An electrical cabinet on a machine tool has a hinged door, a folded pan 520 x 1400 mm and 22 mm deep, that lies flush with the cabinet's 2 mm front sheet. The sheet's opening leaves 3 mm round the door. Behind that opening we need a frame, welded to the sheet's back, that the door closes against. It must carry a self-adhesive foam strip, 10 mm wide and 6 mm thick, which the door's rim presses down to 4 mm. A latch cam, turning 98 mm inside the door's free edge and reaching 92 mm from its axis, grips behind the frame 28 mm from the sheet's outer face. Oil mist and dust must stay out. One goes into each machine, 100 a year.

The strip seals only on a flat ledge without breaks, so the frame is a single shallow pan, cut and folded from 2 mm DC01, with its middle cut out. Four separate angles would put a joint in the ledge at every corner.

The pan is 530 × 1410 mm outside, so its walls continue the 3 mm gap round the door. It is 26 mm deep. With the front sheet's 2 mm, that puts the back of the ledge at 28 mm, where the cam grips, and the ledge's face 4 mm behind the door's rim.

The opening of 484 × 1364 mm leaves a ledge 21 mm wide inside the walls. That holds the 10 mm strip and lets the cam reach 12 mm behind it. The folded corners are welded shut.

The part in build123d (millimetres):

```python
"""Cabinet door frame."""

import math
from build123d import *

X, Y, Z = Vector(1, 0, 0), Vector(0, 1, 0), Vector(0, 0, 1)


def about(middle, width):
    return (middle - width / 2, middle + width / 2)


SHEET = 2
DOOR_DEPTH = 22
DOOR_GAP = 3
REBATE = 18
DOOR_GASKET_GAP = 4
CABINET_DOOR = (520, 1400)
CUT = Mode.SUBTRACT
PLANES = {"x": (Plane.YZ, X), "y": (Plane.XZ, Y), "z": (Plane.XY, Z)}


def outline(*points, r=0):
    with BuildSketch() as sketch:
        with BuildLine():
            Polyline(*points, close=True)
        make_face()
        if r:
            fillet(sketch.vertices(), r)
    return sketch.sketch


def oblong(u, v, r=0):
    (u0, u1), (v0, v1) = sorted(u), sorted(v)
    return outline((u0, v0), (u1, v0), (u1, v1), (u0, v1), r=r)


def pad(sketch, axis, span, mode=Mode.ADD):
    """Extrudes a sketch over a span of an axis. The sketch lies in (y, z), (x, z) or (x, y)."""
    plane, way = PLANES[axis]
    extrude(sketch.moved(Pos(way * min(span)) * plane.location), amount=max(span) - min(span), dir=way, mode=mode)


def block(x, y, z, mode=Mode.ADD):
    pad(oblong(x, y), "z", z, mode)


def turn_of(a, b, c):
    return math.copysign(1, (b - a).cross(c - b).Z)


def fold(*path, t=SHEET, r=None, side=None):
    """The section of a bent sheet. The path follows the face that is outside at the first bend; r gives other inside radii than t, by corner."""
    points = [Vector(p) for p in path]
    side = side or turn_of(*points[:3])
    normals = [Z.cross((b - a).normalized()) * side for a, b in zip(points, points[1:])]
    edges, ends = [], []
    for depth in (0, t):
        last = first = points[0] + normals[0] * depth
        for k, (n1, n2) in enumerate(zip(normals, normals[1:]), 1):
            inward, inside = turn_of(*points[k - 1:k + 2]) * side, (r or {}).get(k, t)
            reach = inside + t if inward > 0 else -inside
            centre = points[k] + (n1 + n2) * (reach / (1 + n1.dot(n2)))
            arc = [centre + n * (depth - reach) for n in (n1, (n1 + n2).normalized(), n2)]
            edges += [Edge.make_line(last, arc[0]), Edge.make_three_point_arc(*arc)]
            last = arc[2]
        ends.append((first, points[-1] + normals[-1] * depth))
        edges.append(Edge.make_line(last, ends[-1][1]))
    return Face(Wire(edges + [Edge.make_line(a, b) for a, b in zip(*ends)]))


def lip(axis, span, *path, t=SHEET):
    """Bends a flange off a sheet's edge, with a relief at each end. The path starts on the sheet and turns at its edge."""
    start, corner, after = (Vector(p) for p in path[:3])
    root, side = corner + (start - corner).normalized() * 2.5 * t, turn_of(start, corner, after)
    pad(fold(root, corner, t=t, side=side), axis, (min(span) - t, max(span) + t), CUT)
    pad(fold(root, *path[1:], t=t), axis, span)


def pan(axis, u, v, floor, rim, t=SHEET):
    """A sheet with four sides folded up from floor to rim; its corners are welded shut, and drawn with their weld gap"""
    plane, way = PLANES[axis]
    floor, rim = (level * plane.z_dir.dot(way) for level in (floor, rim))
    bend_end = floor + math.copysign(2.5 * t, rim - floor)
    with BuildPart() as folded:
        pad(fold((u[0], rim), (u[0], floor), (u[1], floor), (u[1], rim), t=t), "y", v)
        for edge, inward in zip(v, (t, -t)):
            lip("x", (u[0] + 3 * t, u[1] - 3 * t), (sum(v) / 2, floor), (edge, floor), (edge, rim), t=t)
            block((u[0] + t + 0.2, u[1] - t - 0.2), (edge, edge + inward), (bend_end, rim))
    add(folded.part.moved(plane.location))


FRAME_DEPTH = DOOR_DEPTH + DOOR_GASKET_GAP + SHEET
size = CABINET_DOOR

with BuildPart() as frame:
    pan("z", *[about(0, n + 2 * (DOOR_GAP + SHEET)) for n in size], -FRAME_DEPTH, -SHEET)
    pad(oblong(*[about(0, n - 2 * REBATE) for n in size], 5), "z", (-FRAME_DEPTH, SHEET - FRAME_DEPTH), CUT)

result = frame.part
```
